The solar panel of a toy rover tilts by hand on top of a short arm. This block joins the panel's tray to the arm. Datum: the tilt axis, at its middle; x along it, y aft, z up, in mm.
- Arm: 4.8 mm wide, its end rounded to 2.15 mm about the axis. Sprung jaws in it, with an eye of 2.31 mm, click over an axle that the block provides, and should grip it tightly enough to hold the panel.
- Stops: two beaks on the arm end the tilt at 45 degrees each way, against a flat face 2.2 mm above the axis.
- Tray: its underside is at z 4.3, with four pegs, 2.5 mm thick and 2.0 long, at x ±7.5, y ±8. Nothing else holds it.
- Two 0.8 mm leads come down at y 9, x −2.5 and −0.5, and must not pull on their solder.
- Load: 8 N down on the panel's middle, above the axis.
- 100,000 a year.

Could the axle be moulded in, instead of a separate steel pin? Over a 5 mm gap, 8 N gives at most 8 x 5 / 4 = 10 N mm. A 2.4 mm round bears that at 7 MPa, which is easy for ABS. So the block is one injection moulding, and the axle's 0.09 mm of oversize in the jaws gives the friction.

The axle spans two lugs, 5.0 mm apart for the 4.8 mm arm. A window in the plate above lets the mould's core reach the axle's upper half, so no slide is needed. The lugs are cored to even out their walls.

The plate is 2.1 mm thick and fills the height between the stop face and the tray. Its four sockets must hold the tray alone, so each grips on four narrow ribs that crush, rather than straining the whole wall. Two slits, 0.7 mm wide, pinch the leads. They open at the rear edge, so the leads slide in from there.

The model, in CadQuery:

```python
"""Hinge block. The tilt axis runs along x through its origin."""

from math import radians, tan
import cadquery as cq

WALL = 1.2
DRAFT = 0.6  # degrees; faces up to 3 mm deep go without
SLOPE = tan(radians(DRAFT))
PRESS = 0.01  # a peg is so much over its nominal diameter
RIB_PRESS, RIB_HIGH, RIB_ARC = 0.09, 0.12, 20  # four crush ribs grip a peg that holds by itself
LEAD = 0.3  # lead-in chamfer
PEG_D = 2.5
PH_PITCH = 2.0
FORK_GAP = 5.0
AXLE_D = 2.4  # moulded across the gap between the lugs
BLOCK_W, BLOCK_L, BLOCK_LOW, BLOCK_T = 22.4, 22.0, 2.2, 2.1
BLOCK_WINDOW = 2.6
LUG_X, LUG_L, LUG_DROP = 8.4, 5.8, 3.0
BLOCK_PEGS = (15.0, 16.0)  # spacing
LEADS_AT = (-1.5, 9.0)
LEAD_SLIT = 0.7
LEAD_SLIT_L = 2.0


def patch(z, u0, u1, v0, v1, radius):
    sketch = cq.Sketch().rect(u1 - u0, v1 - v0).vertices().fillet(radius)
    return sketch.moved(cq.Location(cq.Vector((u0 + u1) / 2, (v0 + v1) / 2, z)))


def ribbed_socket(z, d=PEG_D, depth=BLOCK_T, lead=LEAD):
    """Only its four narrow ribs touch the peg. They crush, which keeps the boss round them under 20 MPa."""
    r = (d + PRESS - RIB_PRESS) / 2
    socket = (
        cq.Workplane("XZ")
        .polyline([(0, z), (r + lead, z), (r, z - lead), (r, z - depth), (0, z - depth)])
        .close()
        .revolve(360, (0, 0, 0), (0, 1, 0))
    )
    flute = (
        cq.Workplane("XZ")
        .moveTo(r - 0.2, z)
        .hLineTo(r + RIB_HIGH)
        .vLine(-depth)
        .hLineTo(r - 0.2)
        .close()
        .revolve(90 - RIB_ARC, (0, 0, 0), (0, 1, 0))
    )
    for k in range(4):
        socket = socket.union(flute.rotate((0, 0, 0), (0, 0, 1), 90 * k + RIB_ARC / 2))
    return socket


top = BLOCK_LOW + BLOCK_T

leans = ((BLOCK_LOW, 0, 0), (0, 0, BLOCK_LOW * SLOPE), (-LUG_DROP, LUG_DROP * SLOPE, (BLOCK_LOW + LUG_DROP) * SLOPE))
lug = (
    cq.Workplane("XY")
    .placeSketch(*[patch(z, FORK_GAP / 2 + inner, LUG_X - lean, lean - LUG_L / 2, LUG_L / 2 - lean, 0.9) for z, inner, lean in leans])
    .loft(ruled=True)
    .faces("<Z")
    .edges()
    .fillet(0.8)
)

plate = (
    cq.Workplane("XY", origin=(0, 0, BLOCK_LOW))
    .rect(BLOCK_W, BLOCK_L)
    .extrude(BLOCK_T)
    .edges("|Z")
    .fillet(1.5)
    .faces("<Z")
    .edges()
    .fillet(0.6)
)

window = cq.Workplane("XY", origin=(0, 0, BLOCK_LOW)).rect(FORK_GAP, BLOCK_WINDOW).extrude(BLOCK_T)
axle = cq.Workplane("YZ", origin=(-FORK_GAP / 2 - 0.5, 0, 0)).circle(AXLE_D / 2).extrude(FORK_GAP + 1)
block = plate.union(lug).union(lug.mirror("YZ")).cut(window).union(axle)

socket = ribbed_socket(top)
for x in (-BLOCK_PEGS[0] / 2, BLOCK_PEGS[0] / 2):
    for y in (-BLOCK_PEGS[1] / 2, BLOCK_PEGS[1] / 2):
        block = block.cut(socket.translate((x, y, 0)))

# two slits that open toward the tail
x, y = LEADS_AT
slits = (
    cq.Workplane("XY", origin=(0, 0, BLOCK_LOW))
    .pushPoints([(x - PH_PITCH / 2, y + LEAD_SLIT_L), (x + PH_PITCH / 2, y + LEAD_SLIT_L)])
    .slot2D(2 * LEAD_SLIT_L + LEAD_SLIT, LEAD_SLIT, 90)
    .extrude(BLOCK_T)
)
block = block.cut(slits)

# cored
room_w, room_l = LUG_X - FORK_GAP / 2 - 2 * WALL, LUG_L - 2 * WALL
deep = top + LUG_DROP - WALL
room = (
    cq.Workplane("XY", origin=((FORK_GAP / 2 + LUG_X) / 2, 0, top - deep))
    .rect(room_w - 2 * deep * SLOPE, room_l - 2 * deep * SLOPE)
    .workplane(offset=deep)
    .rect(room_w, room_l)
    .loft(ruled=True)
)
block = block.cut(room).cut(room.mirror("YZ"))

result = block
```
